- Holds one wheel gearmotor of a small indoor robot in line with its wheel axle. A coupling between them takes up small offsets.
- Datum: the motor's shaft axis, level, and the motor's mounting face.
- Motor: 37 mm round, 70 mm long, 215 g. Its boss is 12 mm across and 6 mm long. Six M3 threads, 6 mm deep, lie on a 31 mm circle whose middle is 7 mm above the shaft; two of them are level with that middle.
- Robot floor: flat, its top 27.3 mm below the shaft. Two 4.5 mm holes lie 13 mm either side of the shaft and 14.1 mm behind the mounting face, under the motor. Screws come from below.
- The coupling begins 11.4 mm in front of the mounting face.
- Torque: 0.9 N m, 1.5 N m at peak, both ways.
- Dry rooms. 100 a year.

The motor needs an upright face and a foot on the floor, so one bend in 1.9 mm 5052 sheet does the job, and laser cutting places every hole.

The foot runs back under the motor, where the floor's holes are. Nobody can hold a nut there, so the foot has two 5.4 mm holes for clinch nuts. The peak torque loads these screws with 1.5/0.026 = 58 N.

Three of the motor's six threads are used, evenly spaced, through 3.4 mm holes. The boss hole is 12.4 mm, and the coupling takes up the play. Sheet and low screw heads stay well inside the 11.4 mm before the coupling.

The face is 44 mm wide, a little more than the motor, with its upper corners rounded to 12 mm. The motor's weight bends it by 2.1 N x 35 mm = 74 N mm, or 3 MPa, so knocks in a van leave ample reserve.

CAD program (CadQuery, mm):

```python
"""Motor bracket. The shaft's axis is the z axis, which runs from the motor toward the wheel; y is up. The motor's mounting face lies at z = -35.9."""

import cadquery as cq

AXLE_Z = 76.2
BRACKET_AT, BRACKET_W, BRACKET_FOOT = -34, 44, 26
BRACKET_BOLTS = [(x, BRACKET_AT - 16) for x in (-13, 13)]  # along the chassis, outward
GM37_PCD = 31
GM37_OFF = 7
GM37_BOSS = 12
SHEET, BEND_R = 1.9, 2
TUB_Z = 47
FLOOR_Z = TUB_Z + SHEET
CLEAR = {2: 2.4, 2.5: 2.9, 3: 3.4, 4: 4.5, 5: 5.5}
CLINCH_HOLE = 5.4

TOP = GM37_OFF + BRACKET_W / 2
FLOOR = FLOOR_Z - AXLE_Z
INNER_CORNER = (0, FLOOR + SHEET, BRACKET_AT - SHEET)

# The bent sheet, with BEND_R inside the bend
bracket = (
    cq.Workplane("YZ")
    .polyline([
        (TOP, BRACKET_AT),
        (FLOOR, BRACKET_AT),
        (FLOOR, BRACKET_AT - BRACKET_FOOT),
        (FLOOR + SHEET, BRACKET_AT - BRACKET_FOOT),
        (FLOOR + SHEET, BRACKET_AT - SHEET),
        (TOP, BRACKET_AT - SHEET),
    ])
    .close()
    .extrude(BRACKET_W / 2, both=True)
    .edges(cq.selectors.NearestToPointSelector(INNER_CORNER)).fillet(BEND_R)
    .edges("<Y and >Z").fillet(BEND_R + SHEET)
    .edges("|Z and >Y").fillet(12)
)

# Holes for the motor's boss and screws
bracket = (
    bracket
    .copyWorkplane(cq.Workplane("XY", origin=(0, 0, BRACKET_AT)))
    .circle((GM37_BOSS + 0.4) / 2)
    .cutBlind(-3)
    .copyWorkplane(cq.Workplane("XY", origin=(0, GM37_OFF, BRACKET_AT)))  # the motor's body lies above its shaft
    .polarArray(GM37_PCD / 2, 60, 360, 3)
    .circle(CLEAR[3] / 2)
    .cutBlind(-3)
)

# Clinch holes in the foot
result = (
    bracket
    .copyWorkplane(cq.Workplane("ZX"))
    .pushPoints([(z, x) for x, z in BRACKET_BOLTS])
    .circle(CLINCH_HOLE / 2)
    .cutBlind(-AXLE_Z)
)
```
